Two posts on a breaker truck's deck hold the front shield and the frame that carries the high-voltage poles. Design the left one. Measure x leftward from the centreline, y rearward from the shield's front and z from the floor, in mm.

- Deck: z = 210. Top: 1676 at most.
- Shield: back at y = 3; M8 bolts from the front at x = 472, z = 229 and every 259.5 above, six in all.
- Four cross rails behind: M12 at x = 430, z = 839, 1022, 1118 and 1301. The rails end at x = 455.
- Barrier and gusset against the outer side, x = 488: M8 at y = 42. Bolts at z = 300, 480 and 700 take loose nuts; those at 1070 and 1450 are turned from outside only.
- A nut, 11 across and 4 high, stands on the shield's back at x = 425.4, z = 312.5.
- Loads: 250 N forward at z = 886; 2.7 kN upward at a lifting eye (half of about 550 kg).
- 150 yearly.

This post must offer one face to the shield and rails and another, square to it, to the barrier. A single fold gives both: an angle of 5 mm S235, 78 mm across the front and 67 mm deep, standing 1430 mm high. It is laser cut, folded and welded to the deck.

The 250 N pull bends it most at the deck: 250 N x 676 mm = 169 N m. Over a section modulus of about 5.9 cm³ that is some 29 MPa, even without the gusset's help.

The inside bend radius is 4 mm for the sake of the shield's nuts. An M8 weld nut, 14 mm across flats at x = 472, reaches x = 479, exactly where the bend begins. A larger radius would lift the nut off the flat.

Holes for weld nuts are 10.5 mm wide and are drilled in a jig. The rails' holes are 13.5 mm. One 13 mm hole, at x = 425.4 and z = 312.5, lets the shield lie flat over its own nut.

The part in CadQuery (millimetres):

```python
"""Left upright. Left is -x here, so the brief's x has its sign turned; y and z are the brief's."""

from math import cos, radians, sin
import cadquery as cq


def polar(centre, radius, angle):
    return (centre[0] + radius * cos(radians(angle)), centre[1] + radius * sin(radians(angle)))


CLEAR = {3: 3.4, 4: 4.5, 5: 5.5, 6: 6.6, 8: 9, 10: 11, 12: 13.5, 16: 17.5}
WELD_NUT = {8: (14, 6.5, 10.5), 10: (17, 8, 12.5), 12: (19, 10, 14.8)}  # DIN 929: flats, height, pilot
CLINCH = {3: (4.2, 6.3, 1.5), 4: (5.4, 7.9, 2), 5: (6.4, 8.7, 2), 6: (8.7, 11, 4)}  # self-clinching nuts by thread: hole, outside, height
DECK = 210
SHIELD_T = 3
UPRIGHT_X, UPRIGHT_T = (-410, -488), 5
FRAME_Y = SHIELD_T + UPRIGHT_T
UPRIGHT_BOLTS = [(-472, 229 + 259.5 * k) for k in range(6)]
RAIL_Z = (839, 1022, 1118, 1301)
RAIL_BOLT_X = -430
CHUTE = (-443, 307)
CHUTE_SLOPE = -32
CHUTE_BOLT = (12, 14)
BARRIER_Z = (228, 1640)
GUSSET_BOLTS = [(42, z) for z in (300, 480, 700)]
BARRIER_BOLTS = [(42, z) for z in (1070, 1450)]


def holes_y(d, *centres):
    return cq.Workplane("XZ").pushPoints(centres).circle(d / 2).extrude(-FRAME_Y)


def holes_x(d, *centres):
    return (
        cq.Workplane("YZ", origin=(UPRIGHT_X[1], 0, 0))
        .pushPoints(centres)
        .circle(d / 2)
        .extrude(UPRIGHT_X[0] - UPRIGHT_X[1])
    )


def on_lever(pivot, angle, point, sense=1):
    """Where a point (along, across) lies, measured from the pivot on axes turned by the angle."""
    return polar(polar(pivot, point[0], angle), sense * point[1], angle + 90)


inner_corner = (UPRIGHT_X[1] + UPRIGHT_T, FRAME_Y)

result = (
    cq.Workplane("XY", origin=(0, 0, DECK))
    .polyline([
        (UPRIGHT_X[0], SHIELD_T),
        (UPRIGHT_X[1], SHIELD_T),
        (UPRIGHT_X[1], 70),
        (inner_corner[0], 70),
        inner_corner,
        (UPRIGHT_X[0], FRAME_Y),
    ])
    .close()
    .extrude(BARRIER_Z[1] - DECK)
    .edges(cq.selectors.NearestToPointSelector((*inner_corner, (DECK + BARRIER_Z[1]) / 2)))
    .fillet(4)
    .edges("|Z and <X and <Y")
    .fillet(4 + UPRIGHT_T)
    .cut(holes_y(WELD_NUT[8][2], *UPRIGHT_BOLTS))
    .cut(holes_y(CLEAR[12], *[(RAIL_BOLT_X, z) for z in RAIL_Z]))
    .cut(holes_x(CLEAR[8], *GUSSET_BOLTS))
    .cut(holes_x(WELD_NUT[8][2], *BARRIER_BOLTS))
    .cut(holes_y(CLINCH[6][1] + 2, on_lever(CHUTE, CHUTE_SLOPE, CHUTE_BOLT)))
)
```
